This is the body of a robot joint, 1,800 a year. Datum: where the barrel axis z meets the side branch axis x.

- Gear, 85.6 mm across, enters from the output edge at z = -52.5. Its 3 mm front flange seats at z = -24 with a 72 mm pilot, twelve M3 screws on 80 mm and two M2.5 on 78 mm.
- Stator, 75.9 × 24 mm, is bonded in from z = -12 to 12.
- Rear bearing flange seats at z = 20: 76 mm spigot, four M2.5 screws on 81 mm.
- Next link's flange, 85.9 × 6 mm, seats at x = 51 with ten M4 screws on 74 mm and a radial M3 screw.
- A cover ring, 88.7 mm across, slides 7.5 mm into the output edge.
- Electronics above z = 20 get a sealed cap and need access; four wires come up from the branch.

Gear and motor bearings must be coaxial. Gear and coupling carry 117 N m peak. Splash-proof.

At 1,800 a year a pressure die with three slides pays, so the body is A380, machined, drilled and powder coated. Inner walls have 1° of draft.

The barrel is 93.4 mm outside over an 86 mm bore. At the output edge the wall thins to 1.5 mm for 8 mm, where the cover ring slides in.

A 5 mm inner shoulder takes the gear's flange. Behind it, ribs carry the stator, so only their tips are bored to 76 mm. The rib at the branch is cut short to let the wires up. The stator's seat and the shoulder's 72 mm pilot are bored in one clamping, because they centre the two motor bearings.

The cap's rim slants 14°. It rises over the 91 mm branch, whose top lies at z = 45.5, and drops on the far side to open up the electronics.

The branch face is pocketed between rings and radial ribs, which avoids thick metal round the ten screw holes.

The model, in CadQuery:

```python
"""Large housing. The stator's seat and the pilot in the shoulder centre the motor shaft's two bearing flanges, and are bored in one clamping."""

import math
import cadquery as cq

FLANGE_T = 6                # flange, and the recess that takes it
GAP = 11.5
RING_ROOM = 8
COUPLING_ANGLES = [a for a in range(30, 360, 30) if a != 180]
COUPLING_THREAD, POSITION_HOLE = 8.5, 3.1
POSITION_SEAT, POSITION_SUNK = 6, 0.5
PITCH = {2.5: 0.45, 3: 0.5, 4: 0.7}
DRILL_POINT = 140

# A joint: origin where barrel and branch cross, +z toward the cap, +x along the branch.
d = 92              # housing, at its output end
front = 52.5        # to the housing's output edge
branch = 57         # to the end of the branch
rim = 38.5          # to the middle of the slanted rim
deck = 20           # seat of the rear bearing flange
screw = 4           # coupling screws
screw_circle = 74
gear_l = 29         # short cup and crossed roller bearing together
gear_screws = 12

SLANT, BEAD_H, BLEND = 14, 3.6, 3
STOCK, CORE_DRAFT, POCKET_DRAFT = 0.5, 1, 1.2
RIB_W, BRANCH_RIB, SHOULDER_T = 7, 2, 5                             # inner ribs and shoulder
WIRE_WAY = 12
FRONT_FLANGE_T = 3
HUB_L = 12
GEAR_REBATE = 1
COVER_ANGLES = (30, 150, 210, 330)

barrel, bead_d, branch_d = d + 1.4, d + 3.4, d - 1
mouth, bore, stator, pilot = d - 3, d - 6, d - 16, d - 20
gear_circle, cover_circle = d - 12, d - 11
seat = branch - FLANGE_T
face = -front - GAP - FLANGE_T
gear_front = face + HUB_L + 2
shoulder = gear_front + gear_l + FRONT_FLANGE_T
stack_start = shoulder + 12


def polar(r, angle):
    return r * math.cos(math.radians(angle)), r * math.sin(math.radians(angle))


def tan(angle):
    return math.tan(math.radians(angle))


def on_circle(r, angles):
    return [polar(r, a) for a in angles]


def evenly(count, first=0):
    return [first + 360 * k / count for k in range(count)]


def turned(outside):
    """A solid of revolution about z, from its contour as (diameter, z)."""
    points = [(dia / 2, z) for dia, z in outside]
    points += [(0, outside[-1][1]), (0, outside[0][1])]
    return cq.Workplane("XZ").polyline(points).close().revolve(360, (0, 0, 0), (0, 1, 0))


def cylinder(r, low, high):
    """An upright cylinder with its seam away from the branch."""
    return cq.Workplane(cq.Plane((0, 0, low), (-1, 0, 0), (0, 0, 1))).circle(r).extrude(high - low)


def above_rim(rise=0):
    """Everything above the slanted rim plane."""
    plane = cq.Plane((0, 0, rim + rise), (1, 0, tan(SLANT)), (-tan(SLANT), 0, 1))
    return cq.Workplane(plane).rect(4 * d, 4 * d).extrude(2 * d)


def blind_taps(plane, spots, dia, depth):
    """Threads with the core drill's hole below them."""
    core, deep = dia - PITCH[dia], depth + 1.5 * PITCH[dia] + 0.1
    cutter = turned([(0.2, -deep - core / 2 / tan(DRILL_POINT / 2)), (core, -deep), (core, -depth), (dia, -depth), (dia, 0)]).val()
    return cq.Workplane(plane).pushPoints(spots).eachpoint(lambda loc: cutter.moved(loc), True)


def collar_relief():
    """The barrel steps down to its output collar along a curve."""
    r = d / 2
    crease = [(x * r, z * r - front) for x, z in ((-1.1, 0.03), (-0.6, 0.28), (0, 0.48), (0.45, 0.46), (0.8, 0.26), (1.05, 0.03))]
    return (
        cq.Workplane("XZ")
        .spline(crease)
        .lineTo(1.05 * r, -front - 1)
        .lineTo(-1.1 * r, -front - 1)
        .close()
        .extrude(d, both=True)
        .cut(cylinder(r, -2 * front, 2 * front))
    )


def housing_bead():
    return (
        cylinder(bead_d / 2, 0, 2 * rim)
        .intersect(above_rim(-BEAD_H))
        .cut(above_rim())
        .faces("<Z").edges().fillet(1.8)
    )


def housing_skin():
    branch_bar = cq.Workplane(cq.Plane((0, 0, 0), (0, 0, 1), (1, 0, 0))).circle(branch_d / 2).extrude(branch)
    return (
        cylinder(barrel / 2, -front, 2 * front)
        .union(branch_bar)
        .edges("%BSPLINE").fillet(BLEND)
        .cut(above_rim())
        .cut(collar_relief())
        .union(housing_bead())
    )


def motor_room():
    """The hollow behind the shoulder. Twelve ribs carry the stator; the one at the branch is short, to pass the wires"""
    floor, end = shoulder + SHOULDER_T, 2 * rim
    high = deck + STOCK - floor
    tip = stator / 2 - STOCK - high * tan(CORE_DRAFT)
    room = turned([(bore + 0.4, floor), (bore + 0.4 + 2 * (end - floor) * tan(CORE_DRAFT), end)])
    section = cq.Sketch().rect(12, RIB_W).vertices().fillet(1.8)
    for angle in evenly(12):
        rib = (
            cq.Workplane("XY", origin=(tip + 6, 0, floor))
            .placeSketch(section)
            .extrude(high if angle else -WIRE_WAY / 2 - 2 - floor, taper=CORE_DRAFT)
        )
        room = room.cut(rib.rotate((0, 0, 0), (0, 0, 1), angle))
    return room


# Both are sunk from the branch face, with x down and the normal into the branch.
pocket_face = cq.Plane((seat + STOCK, 0, 0), (0, 0, -1), (-1, 0, 0))
middle, inner = screw_circle / 2 - screw - 1, d / 6


def branch_pockets():
    """Pockets between the rim, two rings and the radial ribs of the branch face."""
    cells = cq.Sketch().circle(bore / 2 - 2).circle(middle, mode="s")
    for angle in evenly(12):
        cells = cells.push([polar(screw_circle / 2, angle)]).rect(20, screw + 3.4, angle=angle, mode="s").reset()
    cells = cells.circle(middle - BRANCH_RIB).circle(inner, mode="s")
    for angle in evenly(12):
        if angle != 180:        # the wires pass here
            cells = cells.push([polar(middle / 2, angle)]).rect(middle - 1, BRANCH_RIB, angle=angle, mode="s").reset()
    cells = cells.vertices().fillet(1.5).reset().circle(inner - BRANCH_RIB)
    return (
        cq.Workplane(pocket_face)
        .placeSketch(cells)
        .extrude(0.36 * d, taper=POCKET_DRAFT)
        .cut(cylinder(d / 2 + 0.4, -d, d))
    )


def wire_way():
    return (
        cq.Workplane(pocket_face)
        .center(-(middle - BRANCH_RIB - 1 - WIRE_WAY / 2) / 2, 0)
        .slot2D(middle - BRANCH_RIB - 1 + WIRE_WAY / 2, WIRE_WAY)
        .extrude(seat - stator / 2 - 2, taper=POCKET_DRAFT)
    )


housing = housing_skin().cut(motor_room())

# output side: ring room, reducer bore and the pilot in the shoulder
ring_floor = RING_ROOM - front
housing = housing.cut(turned([
    (mouth + 0.6, -front), (mouth, -front + 0.3), (mouth, ring_floor), (bore, ring_floor), (bore, shoulder),
    (pilot, shoulder), (pilot, shoulder + SHOULDER_T + 1),
]))

# stator's seat and deck
housing = housing.cut(turned([
    (stator, stack_start), (stator, deck - 0.4), (stator + 0.8, deck), (bore + 0.6, deck), (bore + 0.6, deck + 2),
]))

# recess for the flange in the branch
branch_seat = cq.Plane((seat, 0, 0), (0, 0, 1), (1, 0, 0))
recess = turned([(bore, 0), (bore, FLANGE_T - 0.4), (bore + 0.8, FLANGE_T)])
housing = housing.cut(cq.Workplane(obj=recess.val().moved(branch_seat.location)))

# position screw: a spot face that runs out over the rim, and its hole
position_face = cq.Workplane("XY", origin=(seat + FLANGE_T / 2, 0, branch_d / 2 - POSITION_SUNK))
position_hole = position_face.circle(POSITION_HOLE / 2).extrude(-2.5)
position_seat = position_face.center(FLANGE_T / 2, 0).slot2D(FLANGE_T + POSITION_SEAT, POSITION_SEAT).extrude(2)
housing = housing.cut(position_seat).cut(position_hole)

# reducer, front flange, cover and coupling screws
underside = cq.Plane((0, 0, shoulder), (1, 0, 0), (0, 0, -1))
front_flange_holes = (
    cq.Workplane(underside)
    .pushPoints(on_circle(gear_circle / 2 - 1, (45, 225)))
    .circle(2.5 / 2)
    .extrude(-SHOULDER_T)
)
housing = (
    housing
    .cut(blind_taps(underside, on_circle(gear_circle / 2, evenly(gear_screws, 30)), 3, 9 + GEAR_REBATE))
    .cut(front_flange_holes)
    .cut(blind_taps(cq.Plane((0, 0, deck), (1, 0, 0), (0, 0, 1)), on_circle(cover_circle / 2, COVER_ANGLES), 2.5, 9))
    .cut(blind_taps(branch_seat, on_circle(screw_circle / 2, COUPLING_ANGLES), screw, COUPLING_THREAD))
)

housing = housing.cut(branch_pockets()).cut(wire_way())

result = housing
```
